- Lower arm of hand tweezers for silicon wafers. It supports the wafer's back and sets how far the wafer enters.
- Datum: x from the heel's end, z from the heel's inner face, positive away from the upper arm.
- Upper arm: its flat heel lies on this one over x = 0 to 18, up to 9.6 mm wide, and is joined to it by two spot welds, 3.5 mm across, at x = 3.5 and 14. At rest its pressing feet are at z = 1.9, x = 124.3 to 126.5, across 19.5 mm. Behind them it rises to z = -3.4 at x = 122.4.
- Wafers: 76 to 150 mm across, 0.38 to 0.675 mm thick. The feet may touch only the outer 5 mm. Beneath the wafer there is 1.5 mm of room, reaching 10 mm in from the rim.
- The jaws open at least 4 mm. Closing them moves this arm by half the gap, with at most 3 N at x = 61 to 68.
- Worst squeeze: 50 N there, with 18 N back from the wafer near x = 124. No lasting bend.
- Non-magnetic, wiped wet, must drain. The surface will carry a thin static-dissipative layer.
- 1,000 a year.

The arm has to be a soft spring near the heel and stiff beyond it, so I cut it by laser from 1.5 mm quarter-hard 316L and grind the leaf down to 0.6 mm. The grip and the 4 mm neck keep the full thickness. Under the worst squeeze the leaf sees most at x = 27, where it is 0.7 mm thick: (50 × 41 − 18 × 97) / (7.9 × 0.7² / 6) = 470 MPa, against a yield of 515 MPa.

A press sets the arm outward by 4.5° at x = 18 and steps the 0.6 mm paddle out by 3.6 mm. The seat then lies 5.3 mm from the feet. The same tool lances two stops from the step, with faces at x = 122.1, which keeps the feet within 4.4 mm of the rim. Their bends dip below the seat so that no radius lifts a thin wafer, and the windows they leave drain liquid.

The front edge is ground to a 0.05 mm land at its middle to slip under the rim. It reaches 7.9 mm past the stops. Outer edges are rounded to 0.2 mm to hold the surface layer.

CAD program (FreeCAD, mm):

```python
"""Paddle arm."""

import FreeCAD as App
import Part
from FreeCAD import Vector
from math import atan2, cos, degrees, radians, sin, tan

LENGTH = 130
EDGE_R = 0.2  # tumbled, so that the coat covers the edges; left off the sides of stops and windows
JAW_W = 19.5
OUTLINE = [
    (0, 5, 4.6),  # heel
    (34, 3.7, 220),  # waist of the leaf
    (61, 4.7, 160),  # grip
    (98, 1.5, 50),  # neck
    (111.5, 4.7, 35),  # flare
]
SET_X, SET_R = 18, 3  # a short bend ends the lap and holds the jaws open; under the coat
GRIP_X, NECK_X, BOW_R = 61, 85, 10  # two more bow the arm; at the jaw their springback cancels that of the set
BOW = [(0, 0), (SET_X, 4.5), (GRIP_X, 1.5), (NECK_X, -1.2), (LENGTH, 0)]  # x, slope of the arm's middle from there on
STOCK, HEEL_T, JAW_T = 1.5, 1, 0.6
LEAF_T = 0.6  # the spring tapers with its bending moment
BLEND_R, CREST_R, RUNOUT_R = 100, 200, 10  # the ground faces and the bows are polished into one sweep
THICKNESS = [  # x, thickness, radius on the inner and on the outer face; both faces are ground alike
    (0, HEEL_T, 0, 0), (SET_X, HEEL_T, SET_R + HEEL_T, SET_R),  # heel
    (30, LEAF_T, BLEND_R, BLEND_R), (34, LEAF_T, BLEND_R, BLEND_R),  # leaf
    (42, STOCK, BLEND_R, BLEND_R), (GRIP_X, STOCK, BOW_R, CREST_R),  # grip
    (NECK_X, STOCK, BOW_R, CREST_R), (107, STOCK, BLEND_R, CREST_R),  # neck
    (117.5, JAW_T, RUNOUT_R, RUNOUT_R),  # head
]
JAW_ANGLE = 0.3  # each jaw's splay at rest, so that they lie flat on a wafer under a pinch of 14 N
STEP_X, STEP_ANGLE, STEP_H = 119.3, 60, 3.6
STEP_RADII = (1, 1)  # inside the bends, at the head and at the paddle
PADDLE_HEAD = [(STEP_X, 8.9, 2), (120.2, JAW_W / 2, 1)]  # the flare runs on down the step
PADDLE_FRONT = [(LENGTH - 1.5, JAW_W / 2, 1), (LENGTH, 5, 25)]
LIP_T, LIP_ANGLE = 0.05, 7  # land and lower bevel; coated, the lip passes under a wafer's rounded rim
LEAD_H, LEAD_ANGLE = 0.1, 15  # upper bevel, from the land up to the seat
WINDOW_X, WINDOW_W, WINDOW_PITCH = 120.2, 5, 10  # left in the step by the two stops
STOP_X = 122.1  # upright faces that stop the wafer's rim, lanced from the step
RELIEF_L, RELIEF_ANGLE = 1.5, 25  # each stop's bend dips below the seat, so that the rim can't ride on it


def heading(angle):
    return Vector(cos(radians(angle)), 0, sin(radians(angle)))


def slope(a, b):
    return degrees(atan2(b.z - a.z, b.x - a.x))


def toward(start, angle, x):
    """In the side view, the point at x on the line that leaves start at an angle."""
    return Vector(x, 0, start.z + (x - start.x) * tan(radians(angle)))


def on_arm(x, out=0):
    """In the side view, the point at x that lies so far out from the middle of the arm's thickness."""
    rise = sum((min(x, end) - min(x, start)) * tan(radians(angle)) for (start, angle), (end, _) in zip(BOW, BOW[1:]))
    return Vector(x, 0, HEEL_T / 2 + rise + out)


def jaw(x, angle, height, end):
    """The inner face of a jaw that is offset at x: head, knee, ankle and toe."""
    head, knee = on_arm(THICKNESS[-1][0], -JAW_T / 2), on_arm(x, -JAW_T / 2)
    ankle = toward(knee, angle, x + height / tan(radians(abs(angle))))
    return [head, knee, ankle, toward(ankle, JAW_ANGLE, end)]


def bends(points, radii):
    """Each bend of a jaw: its corner, its inside radius, the angle that leads into it and the angle that it turns by."""
    return [(b, r, slope(a, b), slope(b, c) - slope(a, b)) for a, b, c, r in zip(points, points[1:], points[2:], radii)]


def flat_length(points, radii, k=0.4):
    """How long a stretch of a jaw is before it is bent."""
    length = sum((b - a).Length for a, b in zip(points, points[1:]))
    for _, r, _, turn in bends(points, radii):
        length += radians(abs(turn)) * (r + k * JAW_T) - 2 * (r + JAW_T * (turn > 0)) * tan(radians(abs(turn) / 2))
    return length


def jaw_faces(points, radii, past):
    """The corners (point, radius) of a jaw's inner and outer face, from its first bend on past its end."""
    inner, outer = [], []
    for corner, r, angle, turn in bends(points, radii):
        mitre = heading(angle + turn / 2 + 90) * (JAW_T / cos(radians(turn / 2)))
        inner.append((corner, r + JAW_T * (turn > 0)))
        outer.append((corner + mitre, r + JAW_T * (turn < 0)))
    end = points[-1] + heading(JAW_ANGLE) * past
    return [*inner, (end, 0)], [*outer, (end + heading(JAW_ANGLE + 90) * JAW_T, 0)]


def arm_faces(points, radii):
    """The same for a whole arm, run on past both ends of its outline."""
    inner, outer = jaw_faces(points, radii, past=1)
    rows = [(-1, HEEL_T, 0, 0), *THICKNESS[1:]]
    return ([(on_arm(x, -t / 2), r) for x, t, r, _ in rows] + inner,
            [(on_arm(x, t / 2), r) for x, t, _, r in rows] + outer)


def rounded(corners):
    """A face with its own radius at each corner."""
    points = [point for point, _ in corners]
    arcs = []
    for before, (corner, r), after in zip(points[-1:] + points, corners, points[1:] + points[:1]):
        if r == 0:
            arcs.append([corner])
            continue
        u, v = (before - corner).normalize(), (after - corner).normalize()
        half = u.getAngle(v) / 2
        reach = r / tan(half)
        middle = (u + v).normalize() * (r / sin(half) - r)
        arcs.append([corner + u * reach, corner + middle, corner + v * reach])
    edges = []
    for arc, following in zip(arcs, arcs[1:] + arcs[:1]):
        if len(arc) == 3:
            edges.append(Part.Arc(*arc).toShape())
        edges.append(Part.makeLine(arc[-1], following[0]))
    return Part.Face(Part.Wire(edges))


def mirrored(half):
    """An outline from the corners of its one half."""
    return rounded([(Vector(x, -y, 0), r) for x, y, r in half] + [(Vector(x, y, 0), r) for x, y, r in half[::-1]])


def extruded(side_view, width, y=0):
    """A side view, extruded to a width that is centred on y."""
    return side_view.translated(Vector(0, y - width / 2, 0)).extrude(Vector(0, width, 0))


PADDLE = jaw(STEP_X, STEP_ANGLE, STEP_H, LENGTH)
LIP = PADDLE[-1]
LAND_Z = LIP.z + LEAD_H
STOP_YS = [side * WINDOW_PITCH / 2 for side in (-1, 1)]
SHEAR = [toward(PADDLE[1], STEP_ANGLE, WINDOW_X) + heading(STEP_ANGLE + 90) * t for t in (0, JAW_T)]


def stop_faces(top_r=EDGE_R):
    """The front and back of a stop, from its top into the seat; it is as long as the metal that its window held."""
    root = toward(LIP, JAW_ANGLE, STOP_X + RELIEF_L)
    foot, radii = [toward(root, -RELIEF_ANGLE, STOP_X), root, root + heading(JAW_ANGLE)], (JAW_T, JAW_T)
    top = foot[0] - Vector(0, 0, STEP_H)
    spare = flat_length([top, *foot], radii) - flat_length([SHEAR[0], PADDLE[2], foot[-1]], STEP_RADII[1:])
    top = top + Vector(0, 0, spare)
    front, back = jaw_faces([top, *foot], radii, past=0)
    return [(top, top_r), *front], [(top - Vector(JAW_T, 0, 0), top_r), *back]


def arm(points, radii, front):
    """The side view, cut to the outline, with rounded edges."""
    inner, outer = arm_faces(points, radii)
    body = extruded(rounded(inner + outer[::-1]), 2 * JAW_W)
    outline = mirrored(OUTLINE + front).translated(Vector(0, 0, -JAW_W))
    body = body.common(outline.extrude(Vector(0, 0, 2 * JAW_W)))
    rim = [face for face in body.Faces if abs(face.normalAt(*face.ParameterRange[::2]).z) < 0.01]
    return body.makeFillet(EDGE_R, [edge for face in rim for edge in face.Edges
                                    if abs(edge.tangentAt(edge.FirstParameter).z) < 0.99])


front, back = stop_faces()
root, across_step, across_seat = front[-1][0], heading(STEP_ANGLE + 90), heading(JAW_ANGLE + 90)
body = arm(PADDLE, STEP_RADII, PADDLE_HEAD + PADDLE_FRONT)

# windows
corners = [SHEAR[0] + across_step, SHEAR[0] - across_step, root - across_seat, root + across_seat,
           PADDLE[2] + across_step + across_seat]
window = Part.Face(Part.makePolygon(corners + corners[:1]))
body = body.cut([extruded(window, WINDOW_W, y) for y in STOP_YS])
body = body.makeFillet(EDGE_R, [edge for corner in SHEAR for edge in body.Edges
                                if abs(edge.Length - WINDOW_W) < 0.001
                                and abs(edge.CenterOfMass.x - corner.x) < 0.001])

# stops
stop = rounded(front + back[::-1])
body = body.fuse([extruded(stop, WINDOW_W, y) for y in STOP_YS]).removeSplitter()

# lower bevel
bevel = Part.makeBox(2 * JAW_W, 2 * JAW_W, STOCK, Vector(-JAW_W, -JAW_W, 0))
bevel.Placement = App.Placement(Vector(LENGTH, 0, LAND_Z + LIP_T), App.Rotation(Vector(0, 1, 0), LIP_ANGLE))
body = body.cut(bevel)

# upper bevel
lead = Part.makeBox(STOCK, JAW_W, JAW_T, Vector(-STOCK / 2, -JAW_W / 2, -JAW_T))
lead.Placement = App.Placement(Vector(LENGTH, 0, LAND_Z), App.Rotation(Vector(0, 1, 0), -LEAD_ANGLE))
body = body.cut(lead)

result = body
Part.show(result)
```
